Air enters a glove's finger actuator through this first length of its bellows, at +1.5 or −0.85 bar. From its open mouth, a nipple reaches 8 mm in, with a sealing land 8.5 mm in diameter from 2 to 7 mm, and a metal ring is crimped over it to a 9 mm bore along the first 6.4 mm. A wall with a side slot, 8.2 mm at its throat, holds the neck from 9.9 to 11.8 mm. The next support begins at 20.8 mm and grips a 9 mm neck at 24 mm, where the bellows continues. Between those two supports the length must stretch by 6 mm, straight, at each stroke, some 90,000 times a year. Parts beneath it reach to 8.5 mm below the axis. The glove maker needs 150,000 a year.

A joint between inlet and folds would be one more leak, so this length is blown in one with the rest of the bellows. The material is PP, in a soft copolymer grade of about 125 MPa; ordinary PP is too stiff for folds that stretch by two thirds of their length.

The inlet neck is 9 mm outside with a 0.4 mm wall, so its bore is 8.2 mm. It stretches over the 8.5 mm land, and the ring squeezes the wall there to (9 − 8.5)/2 = 0.25 mm. A blow pin sizes the bore, because the seal depends on that wall.

Four crests fill the 9 mm between the supports. They are 16 mm across, 0.5 mm clear of the parts below, with 10 mm roots. Walls are 0.25 mm at the crests and 0.35 mm at the roots. Beyond the folds the neck returns to 9 mm with a 0.5 mm wall, firm enough to be gripped. Fatigue life is to be tested.

CAD program (CadQuery, mm):

```python
"""Inlet cell.

The finished part lies along X with its origin in the middle of the folds; its open mouth is at x = -16.3.
The functions measure from the middle of the base block, whose slotted front wall holds the inlet neck; the clips are the supports beyond it.
"""

import math
import cadquery as cq

PITCH = 15.5
CLIP_L = 6.5
FOLDS_L = PITCH - CLIP_L
CREST_D, FOLDS, FOLD_PITCH, CREST_R = 16, 4, 2.4, 0.8
ROOT_D, ROOT_R, NECK_D = 10, 0.35, 9
CREST_WALL, ROOT_WALL, END_WALL, NECK_WALL = 0.25, 0.35, 0.4, 0.5  # the wall is thinnest where it is blown furthest
INLET_WALL = 0.4  # the blow pin sizes the inlet's bore
BLOCK_L = 15
BLOCK_WALL = 2
FIRST_CLIP = BLOCK_L / 2 + FOLDS_L + CLIP_L / 2
NIPPLE_FLANGE_T = 1.2


def sin(a):
    return math.sin(math.radians(a))


def cos(a):
    return math.cos(math.radians(a))


FLEXURE = FIRST_CLIP - PITCH / 2  # middle of the fold group behind the first clip
NIPPLE_SEAT = BLOCK_WALL - BLOCK_L / 2
INLET = NIPPLE_SEAT + NIPPLE_FLANGE_T


def bellows_bends(inside):
    """The bends of the cell's outer or inner skin, from the inlet on: centre (x, r) and radius, positive at a root."""
    root = lambda x, d, floor, flank: (x, d / 2 + ROOT_R + inside * (flank - floor), ROOT_R + inside * flank)
    crest = lambda x, d, radius, wall: (x, d / 2 - radius, inside * wall - radius)
    xs = [FLEXURE + (n - FOLDS) * FOLD_PITCH / 2 for n in range(2 * FOLDS + 1)]
    folds = [root(x, ROOT_D, ROOT_WALL, ROOT_WALL) if n % 2 else crest(x, CREST_D, CREST_R, CREST_WALL) for n, x in enumerate(xs[1:-1])]
    return [root(xs[0], NECK_D, INLET_WALL, END_WALL), *folds, root(xs[-1], NECK_D, NECK_WALL, END_WALL)]


def bellows_form(inside=False):
    """The solid within the cell's outer or inner skin, from the mouth to the middle of the first clip."""
    bends = bellows_bends(inside)
    flank = lambda a, b: math.degrees(math.atan2(b[1] - a[1], b[0] - a[0]) + math.asin((a[2] - b[2]) / math.dist(a[:2], b[:2])))
    headings = [0, *map(flank, bends, bends[1:]), 0]
    arcs = [
        [(x + radius * sin(h), r - radius * cos(h)) for h in (enter, (enter + leave) / 2, leave)]
        for (x, r, radius), enter, leave in zip(bends, headings, headings[1:])
    ]
    profile = cq.Workplane("XY").moveTo(INLET, 0).lineTo(INLET, arcs[0][0][1])
    for start, middle, end in arcs:
        profile = profile.lineTo(*start).threePointArc(middle, end)
    profile = profile.lineTo(FIRST_CLIP, arcs[-1][-1][1]).lineTo(FIRST_CLIP, 0).close()
    return profile.revolve(360, (0, 0, 0), (1, 0, 0))


outside, air = bellows_form(), bellows_form(inside=True)

result = outside.cut(air).translate((-FLEXURE, 0, 0))
```
